A travelling carriage carries a robot column. Between its deck and its top plate stand two upright walls across the direction of travel, 360 mm apart at mid-thickness. This is one of them; we need 50 a year.

The gap from deck to top plate is 610 mm. The top plate reaches 445 mm either side of the column's axis. Folded side sheets are welded to the wall's outer face, and end 363 mm from that axis. All joints are welds.

The pair carries 15 kN of weight and an overturning moment of 12 kN m in any direction. A bundle of eight cables, about 120 × 45 mm, passes through 420 mm above the deck and 60 mm to one side of the axis. Plugs of 70 × 120 mm must go through with it.

Loads in the plane of a plate ask for a plain plate. With the moment along the travel, each wall takes 12 / 0.36 = 33 kN, and half the weight brings the pressed one to 41 kN. Over the 470 × 20 mm left beside the opening this is 4.3 MPa. The 20 mm thickness is there for stiffness under a long boom, not for strength.

The blank is S355 plate, 770 × 610 mm, cut in one go with its opening. The width leaves a ledge of about 22 mm outside the side sheets for their weld, and keeps 60 mm inside the top plate's edge.

The opening is 300 × 260 mm and runs from 265 to 525 mm above the deck, so the cables pass near its middle and a plug goes through by hand. Its corners have 60 mm radii, which spare the cables and avoid sharp notches. Edges are broken.

CAD program (CadQuery, mm):

```python
"""Carriage web, drawn flat about its middle: y is up, and the deck lies at y = -305."""

import cadquery as cq

FACING = 2  # milled off a seat after welding
BEAM_H = 250
FOOT_T = 20
PAD_T = 22
BLOCK_H = 60
BEAM_TOP = FOOT_T + BEAM_H
RAIL_Z = BEAM_TOP + PAD_T
PLATE_T = 25  # decks, flanges and bearing plates
WEB_W = 770
WEB_T = 20
CARRIAGE_TOP = 1010
DECK_Z = RAIL_Z + BLOCK_H - FACING
DECK_TOP = DECK_Z + PLATE_T
WEB_H = CARRIAGE_TOP - PLATE_T - DECK_TOP


def make_carriage_web():
    web = cq.Workplane("XY").box(WEB_W, WEB_H, WEB_T)
    window = (
        cq.Workplane("XY")
        .box(300, 260, 2 * WEB_T)
        .edges("|Z")
        .fillet(60)
        .translate((0, 90, 0))
    )  # cable way
    return web.cut(window)


result = make_carriage_web()
```
